The nose of our pool cleaner carries the customer's mark, and the customer sells under two names. Please design the piece that makes the difference, so that the large foot mould stays as it is.

It sits in a round recess in the nose, 24.4 mm across and about 1 mm deep, with a flat floor. Taking that floor as datum, a 3.25 mm hole at the centre runs 8.7 mm straight back to the rear of the nose, through a wall of 2.2 mm, a hollow and a wall of 2.7 mm, narrowing to just under 3.1 mm. The rear is open to a tool until the shroud goes on, but only from above: another wall of the foot stands 17 mm behind it.

The only loads are rubbing and handling, but it must not come off in five seasons of sun and chlorinated water, and owners shouldn't be able to pick it out. 60,000 a year in all.

A disc 24 mm across leaves 0.2 mm all round in the recess, too little for a fingernail. It is 1.5 mm thick at the rim and domed to 2.4 mm, so its edge stands only about half a millimetre above the nose and things slide over it.

ASA keeps its colour in the sun and can be formed hot. That gives the fastening: a 3 mm stud on the back passes through the hole, and a hot tool turns its end into a head 5 mm across and 1.5 mm high. As moulded, the stud stands 3.4 mm out of the hole, which leaves 13.5 mm to the wall behind, so the tool comes down from above and has a bent tip no more than 12 mm deep. No screw or glue has to survive the chlorine. The stud narrows slightly toward its end, as the hole does, and leaves the mould easily.

The piece is injection moulded in a small two-plate tool parted at its back. A second name then costs only another small tool.

With a blank face both versions would be the same piece, so the name is sunk 0.3 mm into the dome, where nothing catches on it. The program sinks N1 or N2, which only stand in for the two names: the customer's artwork must take their place before the tools are cut.

A round disc on a round stud would have only the head's grip to keep it from turning, and rubbing could leave the name askew. So six small ribs, 0.3 mm high, run 1 mm up the rim from the back. They bridge the gap of 0.2 mm and press 0.1 mm into the recess's wall, so a piece that is pressed in upright stays upright. In the tool they are grooves, which can be cut deeper if the first pieces turn too easily.

The part in build123d (millimetres):

```python
"""Nose badge."""

import math
from build123d import *

DRAFT, PIN_DRAFT = 1, 0.6
SLOPE, PIN_SLOPE = math.tan(math.radians(DRAFT)), math.tan(math.radians(PIN_DRAFT))
BLUE_DOME = [(220, 200, 70, 3), (193, 160, 62, 5.8), (167, 121, 50, 10.3), (143, 87, 38, 14.9), (125, 64, 32, 16.5)]
SOLE_Z, PLATE_T = BLUE_DOME[-1][3] + 1.5, 3
PLATE_Z = SOLE_Z + PLATE_T
NOSE_BACK = -1.2
EYE_Z = 41
NOSE_BADGE_D, NOSE_BADGE_Y = 24, -10.2
STUD_D = 3
STAKE_D = 5
STAKE_H = 1.5
RIBS, RIB_H, RIB_R, RIB_LONG = 6, 0.3, 0.4, 1  # on the rim: they press into the recess's wall and keep the name upright
NAME_DEPTH = 0.3
# Outlines of the letters, name by name. N1 and N2 stand in for the customer's artwork
LETTER_N = [(-6.5, -3.5), (-6.5, 3.5), (-5.2, 3.5), (-2.3, -1.3), (-2.3, 3.5), (-1, 3.5), (-1, -3.5), (-2.3, -3.5), (-5.2, 1.3), (-5.2, -3.5)]
NAMES = {
    "N1": [LETTER_N, [(4.4, -3.5), (5.7, -3.5), (5.7, 3.5), (4.6, 3.5), (2.5, 2.1), (2.5, 0.7), (4.4, 1.9)]],
    "N2": [LETTER_N, [(1.5, 3.5), (6.5, 3.5), (6.5, -0.7), (2.8, -0.7), (2.8, -2.2), (6.5, -2.2),
                      (6.5, -3.5), (1.5, -3.5), (1.5, 0.6), (5.2, 0.6), (5.2, 2.2), (1.5, 2.2)]]}


def chain(*runs):
    """A closed outline: each run of points is a line or a spline, and straight lines close the gaps."""
    edges = [Edge.make_line(*run) if len(run) == 2 else Edge.make_spline([Vector(p) for p in run]) for run in runs if len(run) > 1]
    gaps = [(Vector(a[-1]), Vector(b[0])) for a, b in zip(runs, runs[1:] + runs[:1])]
    return Wire(edges + [Edge.make_line(a, b) for a, b in gaps if (a - b).length > 1e-6])


def corners(*points):
    return [[p] for p in points]


def turned(*runs):
    """A profile in (r, z), revolved about Z."""
    return Solid.revolve(Face(Plane.XZ * chain(*runs)), 360, Axis.Z)


def stud(grip, staked):
    """A stud along -Z through walls that are grip thick, any hollow between them included: with its head, or as moulded, when the same plastic stands proud."""
    r, head = STUD_D / 2, STAKE_D / 2
    tip = r - grip * PIN_SLOPE
    if staked:
        return turned(*corners((0, 0.5), (r, 0.5), (r, 0), (tip, -grip), (head, -grip),
                               (head - STAKE_H * 0.6, -grip - STAKE_H), (0, -grip - STAKE_H)))
    proud = (head - STAKE_H * 0.3) ** 2 * STAKE_H / (tip - 0.03) ** 2
    return turned(*corners((0, 0.5), (r, 0.5), (r, 0), (tip, -grip), (tip - 0.05, -grip - proud), (0, -grip - proud)))


staked = True
name = "N1"

r = NOSE_BADGE_D / 2
disc = turned(*corners((0, 0), (r, 0)), [(r, 1.5), (r * 0.6, 2.15), (0, 2.4)])
with BuildPart() as letters:
    with BuildSketch():
        for outline in NAMES[name]:
            Polygon(*outline, align=None)
    extrude(amount=3, dir=(0, 0, 1))
    add(Pos(0, 0, -NAME_DEPTH) * disc, mode=Mode.SUBTRACT)  # their floor follows the dome
with BuildPart() as badge:
    add(disc)
    add(stud(NOSE_BACK - (EYE_Z - STAKE_D / 2 - PLATE_Z) * SLOPE * 0.9 - NOSE_BADGE_Y, staked))
    with PolarLocations(r + RIB_H - RIB_R, RIBS):  # they narrow away from the back, where the tool parts
        Cone(RIB_R, RIB_R - RIB_LONG * SLOPE, RIB_LONG, align=(Align.CENTER, Align.CENTER, Align.MIN))
    add(letters.part, mode=Mode.SUBTRACT)

result = badge.part
```
